M6 stainless bolts pass upright through the truck beams of an outdoor cleaning robot, and this part keeps them from crushing the beam. The beam is an aluminium box tube 50.8 mm high and 38.1 mm wide, with a 1.5 mm wall. One wall may be opened to 14 mm at each bolt so that the part can go in, and the bolted piece then covers that opening. The opposite wall keeps a 6.6 mm hole. Each bolt clamps with about 6 kN, and the part must stay put when its bolt is taken out for service. There are 12 in each robot, 1200 a year.

A plain length of drawn 6061 tube does this, sawn and tumbled, with no machining. It stands on the inside of the far wall and ends flush with the outside of the opened one, so its length is 50.8 - 1.5 = 49.3 mm. The clamp force then runs through the sleeve and one wall that it supports.

The tube is 11.1 mm across with a 2.2 mm wall, which leaves a 6.7 mm bore for the M6 bolt. Its section is 61.6 mm², so 6000 / 61.6 = 97 MPa, well under the yield of 6061-T6. It needs an opening of only 11.3 mm in the beam. A bond of epoxy keeps it in place without its bolt.

The model, in FreeCAD:

```python
"""Upright sleeve."""

import FreeCAD as App
import Part
from FreeCAD import Vector

SLEEVE_TUBE = {4: (6.35, 0.9), 6: (11.112, 2.2), 8: (12.7, 1.8)}
BEAM_W = 38.1
BEAM_H = 50.8
BEAM_WALL = 1.5
TUBE = 25.4
TUBE_WALL = 1.2
COVER_T = 3
SLEEVES = {"Saddle sleeve": (8, BEAM_H - BEAM_WALL), "Upright sleeve": (6, BEAM_H - BEAM_WALL), "Cross sleeve": (6, BEAM_W - BEAM_WALL),
           "Frame sleeve": (6, TUBE - TUBE_WALL), "Cover sleeve": (4, TUBE - TUBE_WALL + COVER_T)}


def round_tube(d, wall, length):
    base = Vector(0, 0, -length / 2)
    outer = Part.makeCylinder(d / 2, length, base)
    bore = Part.makeCylinder(d / 2 - wall, length, base)
    return outer.cut(bore)


def sleeve(name):
    size, length = SLEEVES[name]
    return round_tube(*SLEEVE_TUBE[size], length)


def make_upright_sleeve():
    return sleeve("Upright sleeve")


result = make_upright_sleeve()
Part.show(result)
```
